Please design the finger knob for the arm latches of a folding drone. Two sit on each latch pin, one at either end, and the user pushes one of them sideways by 6 mm to free an arm. With the arm's weight on the latch that takes up to about 33 N.

Measure from the hinge's centre plane and the pin's axis. The pin has a shoulder at 12.8 mm, 3.8 mm across, and from there an M3 stud that ends at 18.3 mm; its first 1.2 mm is a plain neck, 2.3 mm across. The hub's side wall starts 15.3 mm out, notched beneath the knob, and has its full height from 22 mm out. Its notched edge lies 6.4 mm below the pin's axis, and the top plate 8 mm above. The user should spot the knob at once against a black airframe. It lives outdoors, and we need 1,800 a year.

A thumb has to find this knob and push it with about 33 N, inside a space 6.4 mm in radius and 9.2 mm long. I make it 10 mm in diameter and 8 mm long. That leaves 1.4 mm to the wall's edge below and 1.2 mm at the end.

It is turned from 6061-T6 bar in one chucking and anodised red, so it shows against the black frame and does not corrode. The inner face is flat and seats on the pin's shoulder. The M3 thread runs 6 mm from that face, so the whole threaded part of the stud is engaged, and thread lock keeps it there. A 5 mm recess, 2 mm deep, opens the outer end; the stud stops 0.5 mm short of it. A 1 mm chamfer takes the sharp edge off the rim that the thumb meets.

The part in FreeCAD (millimetres):

```python
"""Latch knob. z = 0 is its inner face, 12.8 mm from the hinge's centre plane; z runs outward along the pin's axis."""

import FreeCAD as App
import Part
from FreeCAD import Vector

KNOB_D, KNOB_L, KNOB_RECESS = 10, 8, (5, 2)
UP, DOWN = Vector(0, 0, 1), Vector(0, 0, -1)


def drill(shape, places, way, diameter, depth):
    """Holes in the shape, from each place along way."""
    for place in places:
        shape = shape.cut(Part.makeCylinder(diameter / 2, depth, place, way))
    return shape


knob = Part.makeCylinder(KNOB_D / 2, KNOB_L)
top_edge = [e for e in knob.Edges if isinstance(e.Curve, Part.Circle) and abs(e.CenterOfMass.z - KNOB_L) < 1e-6]
knob = knob.makeChamfer(1, top_edge)
knob = drill(knob, [Vector(0, 0, 0)], UP, 3, KNOB_L)
knob = drill(knob, [Vector(0, 0, KNOB_L)], DOWN, *KNOB_RECESS)

result = knob.removeSplitter()
Part.show(result)
```
